A chain turns the arm's base, and a two-part hood covers it. This is the hood's floor; it keeps fingers and grit out from below. One a year.

Datum: the arm's turning axis, y toward the motor; underside at z = 0.
- Below: motor plate, which slides ±3 mm along y to tension the chain. Its M6 screws stand at x ±75, y 67 and 155.
- Motor at y 125: its screw heads fill a 62.5 mm square and move with the plate.
- Centre: a fixed seal, 113 mm across.
- Two stop blocks, 14 × 15 mm, come up at (-82, 29), long sides crosswise within 3°, and at (54, -68), long sides turned 22° from y toward -x. Each has 3 mm ledges at z = 0.
- Above: a rotating peg passes at z = 4. The hood's walls have a 99 mm inner radius, then x ±88 to y 168, and M4 screws at (±63, -90), (±99, 90) and (±99, 152).

Only 4 mm lie between the motor plate and the passing peg, so the floor must be thin and flat. I take 2 mm 5052 sheet, which leaves 2 mm under the peg. It rests on the motor plate and on the stop blocks' ledges.

The outline runs 11 mm outside the hood's inner walls, to give its flange a seat, with a small ear at each M4 screw. Clinch nuts go in there from below, because 2 mm is too thin for a thread. Their 5.4 mm holes are drilled, since the nuts want a clean, true edge.

The openings follow what moves. The motor's window is 70 mm square: 62.5 for the screw heads, 3 each way for tensioning and 0.75 each way to spare. The motor plate slides below it and closes what is left open. The seal has a 116 mm hole, 1.5 mm clear all round, and each stop block 1 mm. The laser cuts these openings and the outline in one pass.

The part in CadQuery (millimetres):

```python
"""Hood floor. The motor mount slides under it to tension the chain, and shuts the window round the pinion."""

import cadquery as cq

CLEAR = {3: 3.4, 4: 4.5, 5: 5.5, 6: 6.6, 8: 9, 10: 11, 12: 13.5}
CLINCH = {4: (5.4, 7.9, 2), 5: (6.4, 8.7, 2), 6: (8.7, 11, 4)}
CHAIN_PLAY = 3  # each way, in the slots that tension a chain
SLEW_RANGE = (-3, 112)
HOUSING_D = 104
SLEW_CENTRES = 125
SLEW_BOX = (70, 52, 56)
MOUNT_POSTS = [(x, y) for x in (-75, 75) for y in (-58, 30)]
TURRET_R = 97
DOG_R = 83
DOG_D = 12
SLEW_STOP_T = 15
SLEW_STOP_HEAD = (-26, -12)
HOOD_GAP = 2
HOOD_X = 88
HOOD_END = 168
HOOD_WALL = 3
HOOD_FLOOR_T = 2
HOOD_EAR = 8
HOOD_EAR_Y = (90, 152)
HOOD_EAR_ANGLE = -55
SIDES = (1, -1)


def at(x, y, angle=0):
    """A place in XY, turned about Z."""
    return cq.Location((x, y, 0), (0, 0, 1), angle)


def block(x0, x1, y0, y1, r):
    """A plate as thick as the floor, with rounded corners."""
    return (
        cq.Workplane("XY")
        .box(x1 - x0, y1 - y0, HOOD_FLOOR_T, centered=False)
        .edges("|Z")
        .fillet(r)
        .translate((x0, y0, 0))
    )


HOOD_R = TURRET_R + HOOD_GAP
STOP_SEATS = [at(0, 0, a - 90) * at(0, -DOG_R, turn) * at(-DOG_D / 2, 0) for a, turn in zip(SLEW_RANGE, (0, 180))]  # about the slew axis


def hood_ears(side):
    """At the screws of one half of the hood; X points outward."""
    out = HOOD_WALL + HOOD_EAR
    return [at(0, 0, 90 + side * (HOOD_EAR_ANGLE - 90)) * at(HOOD_R + out, 0), *(at(side * (HOOD_X + out), y, 90 - side * 90) for y in HOOD_EAR_Y)]


HOOD_EARS = [ear for s in SIDES for ear in hood_ears(s)]

(x0, x1), half, window = SLEW_STOP_HEAD, SLEW_STOP_T / 2 + 1, SLEW_BOX[1] / 2 + 6 + CHAIN_PLAY
wall = HOOD_WALL + HOOD_EAR

ear_plate = (
    cq.Workplane("XY")
    .box(3 * HOOD_EAR, 2 * HOOD_EAR, HOOD_FLOOR_T, centered=False)
    .edges("|Z and >X")
    .fillet(HOOD_EAR - 1)
    .translate((-2 * HOOD_EAR, -HOOD_EAR, 0))
)
stop_seat = block(x0 - 1, x1 + 1, -half, half, 1)

floor = (
    cq.Workplane("XY")
    .circle(HOOD_R + wall)
    .extrude(HOOD_FLOOR_T)
    .union(block(-HOOD_X - wall, HOOD_X + wall, 0, HOOD_END + wall, HOOD_EAR + wall))
)
for ear in HOOD_EARS:
    floor = floor.union(cq.Workplane(obj=ear_plate.val().moved(ear)))

floor = floor.cut(cq.Workplane("XY").circle((HOUSING_D + 12) / 2).extrude(HOOD_FLOOR_T))
floor = floor.cut(block(-window, window, SLEW_CENTRES - window, SLEW_CENTRES + window, 6))
for seat in STOP_SEATS:
    floor = floor.cut(cq.Workplane(obj=stop_seat.val().moved(seat)))

floor = floor.cut(
    cq.Workplane("XY")
    .pushPoints([(x, SLEW_CENTRES + y) for x, y in MOUNT_POSTS])
    .circle(CLEAR[6] / 2)
    .extrude(HOOD_FLOOR_T)
)
floor = floor.cut(
    cq.Workplane("XY")
    .pushPoints([ear.toTuple()[0][:2] for ear in HOOD_EARS])
    .circle(CLINCH[4][0] / 2)
    .extrude(HOOD_FLOOR_T)
)

result = floor
```
